- Joins the two side rails of a roller table, so that they stay parallel and a sideways push on one is shared by the legs of both.
- The rails' backs face each other, 2,280 mm apart. Each rail is 140 mm high, from 520 to 660 mm above the floor.
- Each tie sits between a pair of legs. The legs are 120 mm wide along the rail.
- Rollers 108 mm across turn above, their undersides 663 mm above the floor.
- Load: the rollers carry the work's weight to the rails, not to the tie. Allow 5 kN along the tie, a tenth of the weight of a 5 t piece that swings as the crane lowers it.
- Shop air with dust and stray shot.
- 140 a year: seven in each machine, five under the loading table and two under the unloading table.

What matters here is length and a stiff joint at each end, since the load is small. I take a stock channel, 100 × 50 × 5 in S235, saw it square to 2,280 mm and paint it. It needs no holes, because its ends are welded to the rails' backs.

The section's area is 950 mm², so 5 kN along it gives 5.3 MPa. The 100 mm height is there for the joint: it grips most of the rail's 140 mm and so resists the rail's twisting. Set with its top at 635 mm, the tie leaves 25 mm of the rail's back above it and 15 mm below for the weld.

That also keeps it 28 mm under the rollers. The 50 mm flanges lie within the legs' 120 mm width, so a push goes from the tie straight into the leg instead of bending the rail between two legs.

CAD program (CadQuery, mm):

```python
"""Table tie. It lies along y; z = 0 is its top, 635 mm above the floor."""

import cadquery as cq

HALF_WIDTH = 1200
RAIL = (140, 60, 8)
RAIL_Y = HALF_WIDTH - RAIL[1]
TABLE_TIE = (100, 50, 5)


def channel(size):
    """A channel's section: back on u = 0, flanges toward -u, top on v = 0."""
    h, w, t = size
    return [(0, 0), (-w, 0), (-w, -t), (-t, -t), (-t, t - h), (-w, t - h), (-w, -h), (0, -h)]


result = cq.Workplane("XZ").polyline(channel(TABLE_TIE)).close().extrude(RAIL_Y, both=True)
```
